With this button a fitter works a relay's contacts by finger, 10 N at most. A lock door can hold it down.

Datum, seen from the rear: the door's pivot axis and the button's centreline; depths are downward.

- Cap: top 1.2 mm above the axis, slot 2.8 mm wide.
- Door: two cams, 6.6 mm over both, 2.8 mm apart. Shut, they reach 1 mm deep. They swing through 2.2 mm and settle upright at 2.1 mm, with a 0.8 mm round nose 0.6 mm behind the axis. They must stay there.
- Cover: well 6.9 mm wide, from 1.9 mm in front of the axis to 1.8 mm behind; 7.4 mm wide from 1.3 mm in front to 0.2 mm behind. Stop ledges at both sides, 4.7 mm deep.
- Return spring, 1.4 mm right and 0.45 mm behind the axis: 2.4 mm across, 4.2 mm free, 1 N/mm, seat 5.2 mm deep.
- Plunger, 1.4 mm left, its front 0.75 mm in front of the axis: shank 1.8 x 0.9 mm, foot 3.4 x 0.8 mm, toe 13.9 mm deep. The button guides it and drives it through a spring, 5.3 mm free, 3.05 N/mm, preloaded to 3.4 N.
- The plunger pushes a 2.8 mm wide boss on the centreline. At rest the boss starts 14.2 mm deep and reaches 1.05 mm in front of the axis.
- V-0; 2,000,000 a year.

The finger must never push the contacts directly, so the button is a carriage for a sprung plunger. Two hooks catch the plunger's foot 5 mm below the head. Less the 0.8 mm foot, that squeezes the spring to 4.2 mm: (5.3 − 4.2) × 3.05 = 3.4 N.

A 0.6 mm tongue runs down in front of the plunger. Its raised track guides the shank. The lip at its end is flush with the track, so that it passes the return spring at assembly, and is cut away in the middle to clear the boss. Two prongs stand either side of the boss.

The tab rises 2 mm above the cap, more than the stroke. Side walls under the head meet the cover's ledges after 1.6 mm. That is beyond the 1.4 mm at which the cams pass the 0.2 mm ridge on the head. Once past, they lie between this ridge and a 0.5 mm step, holding the button 1.1 mm in.

Injection-moulded V-0 polyamide slides well and is tough at the hooks. The mould opens front to back, with one slide for the cams' valley.

The part in CadQuery (millimetres):

```python
"""Test button. Z points down from the tab's tip, Y to the rear; the door's pivot axis is at y = -10.3, z = 3.2."""

import cadquery as cq

PLAY = 0.1
CAP_Z = 2
SIDES = (-1, 1)
DOOR_Y = -10.3
DOOR_T = 1.2
DOOR_Z = CAP_Z + DOOR_T
HEEL = 1
BUTTON_W = 6.6
TONGUE_Y = (-12.1, -11.5)
TONGUE_Z = 16.8
TAB_W = 2.5
TAB_Y = -8.6
TRACK_Y, LIP_H, PRONG_X, PRONG_T, PRONG_H = -11.1, 0.8, (1.7, 2.4), 0.6, 1.1  # lip and prongs end flush with the track, to pass the spring and its shelf
SIDE_LUG, SIDE_LUG_Y, SIDE_LUG_Z = 0.3, (-11, -10.2), (12.2, 10.8)  # the side lugs' two steps
HEAD_Z = DOOR_Z + HEEL
HEAD_T = 0.8
GUIDE_T = 0.6
GUIDE_Z = 6.3
RIDGE_Y, RIDGE_H, STOP_Y, STOP_H = (-0.8, 0.15, 0.5), 0.2, HEEL + 0.05, 0.5  # detent and stop for the cam, from the door's pivot
COILS_Z = HEAD_Z + HEAD_T
COILS_X = 1.4
PLUNGER_W = 1.8
PLUNGER_Z = 9.2
PLUNGER_FOOT = 0.8


def about(middle, size):
    return middle - size / 2, middle + size / 2


def slab(xs, ys, zs):
    """A rectangle, extruded from the first height to the second."""
    return (
        cq.Workplane("XY", origin=(sum(xs) / 2, sum(ys) / 2, zs[0]))
        .rect(abs(xs[1] - xs[0]), abs(ys[1] - ys[0]))
        .extrude(zs[1] - zs[0])
    )


def prism(points, span):
    """An outline of (y, z) extruded along X."""
    return cq.Workplane("YZ", origin=(span[0], 0, 0)).polyline(points).close().extrude(span[1] - span[0])


(front, back), side, hooks, lip = TONGUE_Y, BUTTON_W / 2, PLUNGER_Z + PLUNGER_FOOT, TONGUE_Z - LIP_H
left, right = about(-COILS_X, PLUNGER_W + 2 * PLAY)

# the tongue curls back into a lip
button = (
    cq.Workplane("YZ")
    .moveTo(back, TONGUE_Z)
    .lineTo(TRACK_Y, TONGUE_Z)
    .lineTo(TRACK_Y, lip)
    .lineTo(back, lip - 0.3)
    .lineTo(back, HEAD_Z)
    .lineTo(front, HEAD_Z)
    .lineTo(front, lip)
    .tangentArcPoint((back, TONGUE_Z), relative=False)
    .close()
    .extrude(side, both=True)
)
button = button.cut(slab((-PRONG_X[0], PRONG_X[0]), (back, TRACK_Y), (lip - LIP_H, TONGUE_Z)))
for s in SIDES:  # two prongs straddle the boss
    button = button.union(slab([s * x for x in PRONG_X], (TRACK_Y - PRONG_T, TRACK_Y), (lip, TONGUE_Z + PRONG_H)))
button = button.edges("|Y").edges(">Z").fillet(0.25)

button = (
    button.union(slab((-side, side), (front, TAB_Y), (HEAD_Z, COILS_Z)))
    .union(prism([(front, HEAD_Z), (front, 0), (TAB_Y - 0.9, 0), (TAB_Y, 0.9), (TAB_Y, HEAD_Z)], about(0, TAB_W)))
    .union(prism([(DOOR_Y + y, HEAD_Z - h) for y, h in zip(RIDGE_Y, (0, RIDGE_H, 0))], (-side, side)))
    .union(slab((-side, side), (DOOR_Y + STOP_Y, TAB_Y), (HEAD_Z - STOP_H, HEAD_Z)))
)
for s in SIDES:  # guides, and stepped side lugs
    button = button.union(slab((s * side, s * (side - GUIDE_T)), (back, TAB_Y), (HEAD_Z, GUIDE_Z)))
    for y, z in zip(SIDE_LUG_Y, SIDE_LUG_Z):
        button = button.union(slab((s * (side + SIDE_LUG), s * (side - GUIDE_T)), (back, y), (hooks, z)))
button = button.union(slab(about(0, BUTTON_W - 2 * GUIDE_T), (back, TRACK_Y), (COILS_Z, SIDE_LUG_Z[0])))  # the plunger's track
for xs in ((GUIDE_T - side - 0.2, left), (right, right + GUIDE_T)):  # hooks that guide the plunger and keep its spring preloaded
    button = button.union(slab(xs, (back, SIDE_LUG_Y[1]), (hooks, SIDE_LUG_Z[0])))

result = button
```
